The cap closes the robot's head and presents its touchscreen to a standing guest. Zero is the top plate's upper face on the cabin's axis; y runs rearward.

- Cabin outline below: x ±203, y -200 to 175.
- Side and rear shells, 0.6 mm under the cap's edge: their top edge climbs from z -7 in front to 55 at y 120 and falls to 50 at the back. In front the side shells reach in to x ±153.6, above the door's corners.
- Upper door in front: its top edge falls from z -16 at x ±74 to -32 at x ±173, and needs a gap of 2 mm.
- Chin, a fixed cover between x ±81, up to z -1.6. The depth camera behind it, x ±42, reaches forward to y -208 and up to z 11, so the cap needs a lip over it.
- Supports with M4 studs: 25 mm high at (±135, -162), 60 mm at (±130, 135).
- Screen: glass 208 x 123 x 1.5 mm, module behind it 190 x 112 mm.
- Dark window for a ceiling camera at y 92: oblong, 172 x 55 x 3 mm.
- Microphone array: top face at z 44.3, microphones at x ±15 and ±46, y -148, ears at x ±58. Each needs its own sealed path to the outside, over a foam ring squeezed to 1.4 mm.
- Loudspeakers: under (±160, -32), 62 mm long front to rear.

The tallest unit inside reaches z 62. Guests lean on it and staff wipe it. 2,000 needed each year.

Screen, camera window, microphones and loudspeakers all meet the outside here, so one moulding locates the first three and has holes over the loudspeakers, which stand on the top plate. It is PC-ABS, tougher than plain ABS where people lean, with a 3 mm wall.

The top slopes 6.5 degrees down towards the guest. Glass and window lie in seats 1.5 mm deep, with 0.3 mm of play all round at the floor. Cut square to the slope, their rear walls would overhang by 0.17 mm and catch in a mould that opens upright, as the bosses and holes require. So each seat widens by 0.2 mm on every side from its floor to its top edge, which opens the rear walls by 1 degree and keeps the gap even. The opening under the screen is 200 x 115 mm, which passes the module and leaves a ledge for the bond.

By itself, the strip between screen and window would be too weak to lean on: 43 mm wide and 3 mm thick, over a 200 mm opening. With its ends held, a hand of 200 N at its middle puts 200 x 200 / 8 = 5,000 N mm on it, or 77 MPa, and PC-ABS yields at about 55; the glass and its bond would have to carry the guest. So it has three ribs underneath, 12 mm deep and 1.8 mm thick at the root, at y 30, 42.5 and 55 and from x -125 to 125. They bring it down to 18 MPa, or to 37 if the thin skin at their ends lets them turn and the load's moment doubles, and clear the units below. Two ribs would leave 53 MPa in that second case, too close to yield.

Four 12 mm bosses reach down to the supports and are cored at 5.9 mm for threaded inserts, which take the supports' studs. The supports stay in the cap when it comes off for service.

Four ducts end 1.4 mm above the array, so the foam rings seal them. Each leads to a 3 mm hole in a small dimple. Two bosses hold the array's ears. Fields of 3 mm holes at 6.5 mm pitch serve the loudspeakers and let warm air out.

The part in FreeCAD (millimetres):

```python
"""Cap. Here z counts from the ground: the top plate's upper face, the brief's zero, lies at ROOF_TOP = 914.3."""

import math
import FreeCAD as App
import Part
from FreeCAD import Vector

THICK_SHEET = 3.04
LIGHT_PLATE = 4.76
WALL, THIN_WALL = 3, 2.5
RIB_DRAFT = 0.6
SEAM = 0.6  # between fixed covers
GLUE = 0.1  # bond line
PILOT_D = 3.1
BOSS_D = 7.6
PANE = 1.5
SPACER_L = 92
DECK_TOP = 242.5


def pair(*points):
    """Each point and its mirror image across x = 0."""
    return [(side * x, *rest) for x, *rest in points for side in (-1, 1)]


def polar(radius, degrees):
    return radius * math.cos(math.radians(degrees)), radius * math.sin(math.radians(degrees))


def slope(degrees):
    return math.tan(math.radians(degrees))


FLOOR_Z = DECK_TOP + SPACER_L
FLOOR_TOP = FLOOR_Z + LIGHT_PLATE
PROFILE_L = 572
ROOF_Z = FLOOR_TOP + PROFILE_L
ROOF_TOP = ROOF_Z + THICK_SHEET
DOOR_GAP = 2
DOOR_TOP = [(173, 882), (74, 898), (60, 879), (0, 885)]  # x, z from the corner to the middle
CAP_PLAN, CAP_TOP_PLAN = (203, 200, 175, 44, 2), (128, 127, 128, 22, 2)  # half width, to the front, to the rear, corner radius, half angle of each crowned side
BAND_Z, BAND_TILT, TOP_Z, TOP_TILT, CAP_BLEND = 968, 5.5, 988, 6.5, 6
CAP_EDGE = [(-260, 908), (-168, 908, 60), (45, 968, 120), (120, 970, 200), (260, 958)]  # y, z
CAP_TAB_X, CHIN_HALF = 153, 81
LIP_HALF, LIP_Y, LIP_Z, LIP_TOP = 70, -213, 913, 947
SCREEN, SCREEN_Y = (208, 123), -41
INSERT, INSERT_Y = (172, 55), 92
SEAT_FLARE = 0.2  # of their seats on each side, from floor to top edge; the top's tilt alone would make the rear walls overhang by 0.17
STRIP_RIBS, STRIP_RIB = (30, 42.5, 55), (250, 1.55, 12)  # y of the ribs between the two seats; their length, thickness at the tip, and depth
GRILLES = [((164, -54), 7, 14), ((160, 62), 5, 4)]  # centre, columns, rows
GRILLE_PITCH, GRILLE_D = 6.5, 3
MICROPHONE_Y, DIMPLE_D = -148, 6
MICROPHONES = pair((15, MICROPHONE_Y), (46, MICROPHONE_Y))
ARRAY = (104, 16, 16)
ARRAY_PITCH = 116
DUCT_D = 7
DUCT_Z = 960
GASKET_GAP = 1.4
ARRAY_Z = DUCT_Z - GASKET_GAP - ARRAY[2]
ARRAY_SCREWS = pair((ARRAY_PITCH / 2, MICROPHONE_Y, ARRAY_Z))
CAP_BOSSES = pair((135, -162, 25), (130, 135, 60))  # x, y, standoff length
EAR_T = 2
UP = Vector(0, 0, 1)


def at_x(x):
    """The plane of (y, z) sketches; it faces +x."""
    return App.Placement(Vector(x, 0, 0), App.Rotation(Vector(1, 1, 1), 120))


def at_y(y):
    """The plane of (x, z) sketches; it faces the front."""
    return App.Placement(Vector(0, y, 0), App.Rotation(Vector(1, 0, 0), 90))


def at_z(z, tilt=0):
    """The plane of (x, y) sketches, rising to the rear by tilt."""
    return App.Placement(Vector(0, 0, z), App.Rotation(Vector(1, 0, 0), tilt))


def offset(plane, distance):
    """The plane moved along its normal."""
    return plane * App.Placement(Vector(0, 0, distance), App.Rotation())


def symmetric(half):
    """A closed outline from its right half, listed upward."""
    return half + [(-u, *rest) for u, *rest in half[::-1] if u]


def outline(plane, points):
    """A closed wire on a plane through corners (u, v) or (u, v, radius)."""
    spots, turns = [plane.multVec(Vector(*p[:2])) for p in points], []
    for k, (spot, point) in enumerate(zip(spots, points)):
        radius = point[2] if len(point) > 2 else 0
        if radius > 0:
            back, on = (spots[k - 1] - spot).normalize(), (spots[(k + 1) % len(spots)] - spot).normalize()
            half = back.getAngle(on) / 2
            run = radius / math.tan(half)
            turns.append([spot + back * run, spot + (back + on).normalize() * (radius / math.sin(half) - radius), spot + on * run])
        else:
            turns.append([spot])
    edges = []
    for k, turn in enumerate(turns):
        if len(turn) > 1:
            edges.append(Part.Arc(*turn).toShape())
        edges.append(Part.makeLine(turn[-1], turns[(k + 1) % len(turns)][0]))
    return Part.Wire(edges)


def slot(plane, y, length, width):
    """A closed wire of two lines and two half circles, centred on (0, y)."""
    r = width / 2
    u = length / 2 - r
    a, b, c, d, e, f = [
        plane.multVec(Vector(*p))
        for p in [(-u, y - r), (u, y - r), (u + r, y), (u, y + r), (-u, y + r), (-u - r, y)]
    ]
    return Part.Wire([Part.makeLine(a, b), Part.Arc(b, c, d).toShape(), Part.makeLine(d, e), Part.Arc(e, f, a).toShape()])


def rounded_rectangle(plane, y, width, height, radius):
    """A closed wire centred on (0, y)."""
    return outline(plane, symmetric([(width / 2, y - height / 2, radius), (width / 2, y + height / 2, radius)]))


def grown(points, by):
    """An anticlockwise outline with its sides moved out."""
    spots = [Vector(*p) for p in points]
    normals = [(b - a).normalize().cross(UP) for a, b in zip(spots, spots[1:] + spots[:1])]
    moved = []
    for k, spot in enumerate(spots):
        m, n = normals[k - 1], normals[k]
        turn = m.cross(n).z
        moved.append((spot.x + by * (n.y - m.y) / turn, spot.y + by * (m.x - n.x) / turn))
    return moved


def prism(plane, points, length, draft=0):
    """An outline carried along the plane's normal; it narrows by draft on the way."""
    if not draft:
        return Part.Face(outline(plane, points)).extrude(plane.Rotation.multVec(UP) * length)
    return Part.makeLoft([outline(plane, points), outline(offset(plane, length), grown(points, -abs(length) * slope(draft)))], True, True)


def peg(at, way, diameter, length, draft):
    """A round pin from a point along a direction, which widens by draft."""
    return Part.makeCone(diameter / 2, diameter / 2 + length * slope(draft), length, Vector(*at), way)


def bosses(tips, way, limit, diameter=BOSS_D):
    """Screw bosses that run from their tips into a wall."""
    return [peg(tip, way, diameter, 60, RIB_DRAFT).common(limit) for tip in tips]


def pilots(tips, way, limit):
    """Cored holes for thread-forming screws."""
    return [peg(tip, way, PILOT_D + 0.1, 32, -RIB_DRAFT).common(limit) for tip in tips]


def section(plane, half, front, rear, corner, crown, inset=0):
    """A rounded square of eight tangent arcs: four corners and four crowned sides."""
    deep, middle, sag = (front + rear) / 2, (rear - front) / 2, slope(crown / 2)
    x = (half - corner - sag * (deep - corner)) / (1 - sag**2)
    centre = Vector(x, deep - corner - sag * x)
    quarter = [centre + Vector(*polar(corner - inset, angle)) for angle in (crown, 45, 90 - crown)]
    back = [*quarter, Vector(0, deep - inset), *[Vector(-p.x, p.y) for p in quarter[::-1]], Vector(inset - half, 0)]
    points = [plane.multVec(Vector(p.x, p.y + middle)) for p in back + [p * -1 for p in back] + back[:1]]
    return Part.Wire([Part.Arc(*points[k : k + 3]).toShape() for k in range(0, 16, 2)])


def lip_plan(y, inset):
    """The camera lip seen from above, with its front at y."""
    return grown(symmetric([(LIP_HALF, y), (LIP_HALF + 24, y + 32)]), -inset)


def cap_body(inset=0):
    low = 870 - inset
    sections = [
        section(at_z(low), *CAP_PLAN, inset - 1.4),
        section(at_z(BAND_Z - 0.8 * inset, BAND_TILT), *CAP_PLAN, inset),
        section(at_z(TOP_Z - inset, TOP_TILT), *CAP_TOP_PLAN, 0.1 * inset),
    ]
    lip = [
        outline(at_z(LIP_Z - inset), lip_plan(LIP_Y - 0.4 * inset, inset)),
        outline(at_z(LIP_TOP - inset), lip_plan(-198.2 - 0.4 * inset, inset)),
    ]
    crown, lip = Part.makeLoft(sections, True, True), Part.makeLoft(lip, True, True)
    band_edge = []
    for edge in crown.Edges:
        middle = edge.valueAt((edge.FirstParameter + edge.LastParameter) / 2)
        if sections[1].distToShape(Part.Vertex(middle))[0] < GLUE:
            band_edge.append(edge)
    lip_corners = [e for e in lip.Edges if e.BoundBox.ZLength > 1 and e.CenterOfMass.y < LIP_Y + 20]
    return crown.makeFillet(CAP_BLEND - inset, band_edge).fuse(lip.makeFillet(CAP_BLEND - inset, lip_corners))


def above_cap_edge():
    return prism(at_x(-300), CAP_EDGE + [(260, 1100), (-260, 1100)], 600)


def door_top(x):
    """Height of the upper door's sloping edge."""
    (x0, z0), (x1, z1) = DOOR_TOP[:2]
    return z0 + (z1 - z0) * (x - x0) / (x1 - x0)


def cap_top():
    return at_z(TOP_Z, TOP_TILT)


def cap_limit():
    """What lies above the cap's lower edge, with the tabs beside the chin."""
    tab = [(CHIN_HALF + SEAM, door_top(CHIN_HALF) + DOOR_GAP), (CAP_TAB_X, door_top(CAP_TAB_X) + DOOR_GAP), (CAP_TAB_X + 0.5, LIP_Z), (CHIN_HALF + SEAM - 0.2, LIP_Z)]
    tabs = [prism(at_y(-180), [(side * x, z) for x, z in tab], 40) for side in (-1, 1)]
    notch = prism(at_y(-170), symmetric([(CHIN_HALF + SEAM, tab[0][1]), tab[3]]), 60)
    return above_cap_edge().fuse(tabs).cut(notch)


def make_cap():
    body, boss_limit, pilot_limit = cap_body(), cap_body(2), cap_body(THIN_WALL)
    cap = body.cut(cap_body(WALL)).common(cap_limit())
    # Bosses for self-tapping inserts
    tips = [(x, y, ROOF_TOP + length) for x, y, length in CAP_BOSSES]
    cap = cap.fuse(bosses(tips, UP, boss_limit, 12))
    cap = cap.cut([peg(tip, UP, 5.9, 40, -RIB_DRAFT).common(pilot_limit) for tip in tips])
    # Ducts to the microphones, and bosses for their array
    ears = [(x, y, z + EAR_T) for x, y, z in ARRAY_SCREWS]
    cap = cap.fuse(bosses([(*p, DUCT_Z) for p in MICROPHONES], UP, boss_limit, DUCT_D) + bosses(ears, UP, boss_limit))
    cap = cap.cut(pilots(ears, UP, pilot_limit))
    # Ribs under the strip between screen and insert, on which guests lean
    length, thickness, depth = STRIP_RIB
    ribs = []
    for y in STRIP_RIBS:
        low = TOP_Z + y * slope(TOP_TILT) - WALL - depth
        ribs.append(prism(at_z(low), symmetric([(length / 2, y - thickness / 2), (length / 2, y + thickness / 2)]), depth + 1, -RIB_DRAFT))
    cap = cap.fuse(ribs)
    # Seats of the touchscreen and the oblong insert, which widen upward so that their rear walls leave the mould
    levels = [(offset(cap_top(), -PANE), SEAM), (offset(cap_top(), PANE), SEAM + 4 * SEAT_FLARE)]
    screen_seat = [rounded_rectangle(plane, SCREEN_Y, SCREEN[0] + play, SCREEN[1] + play, 2) for plane, play in levels]
    insert_seat = [slot(plane, INSERT_Y, INSERT[0] + play, INSERT[1] + play) for plane, play in levels]
    cap = cap.cut(Part.makeLoft(screen_seat, True, True))
    cap = cap.cut(Part.makeLoft(insert_seat, True, True))
    windows = [
        rounded_rectangle(cap_top(), SCREEN_Y, SCREEN[0] - 8, SCREEN[1] - 8, 2),
        slot(cap_top(), INSERT_Y, INSERT[0] - 12, INSERT[1] - 12),
    ]
    cap = cap.cut([Part.Face(window).extrude(UP * (-2 * WALL)) for window in windows])
    # Loudspeaker, vent and microphone holes
    spots = list(MICROPHONES)
    for centre, columns, rows in GRILLES:
        for x, y in pair(centre):
            for i in range(columns):
                for j in range(rows):
                    spots.append((x + (i - (columns - 1) / 2) * GRILLE_PITCH, y + (j - (rows - 1) / 2) * GRILLE_PITCH))
    cap = cap.cut([Part.makeCylinder(GRILLE_D / 2, 50, Vector(x, y, 950)) for x, y in spots])
    dimples = []
    for x, y in MICROPHONES:
        inside = Part.makeLine(Vector(x, y, 900), Vector(x, y, 1100)).common(body)
        mouth = Vector(x, y, max(v.Z for v in inside.Vertexes))
        face = min(body.Faces, key=lambda f: f.distToShape(Part.Vertex(mouth))[0])
        normal = face.normalAt(*face.Surface.parameter(mouth))
        if normal.z < 0:
            normal = normal * -1
        dimples.append(peg(mouth - normal, normal, DIMPLE_D - 2 * slope(65), 2, 65))
    return cap.cut(dimples).removeSplitter()


result = make_cap()
Part.show(result)
```
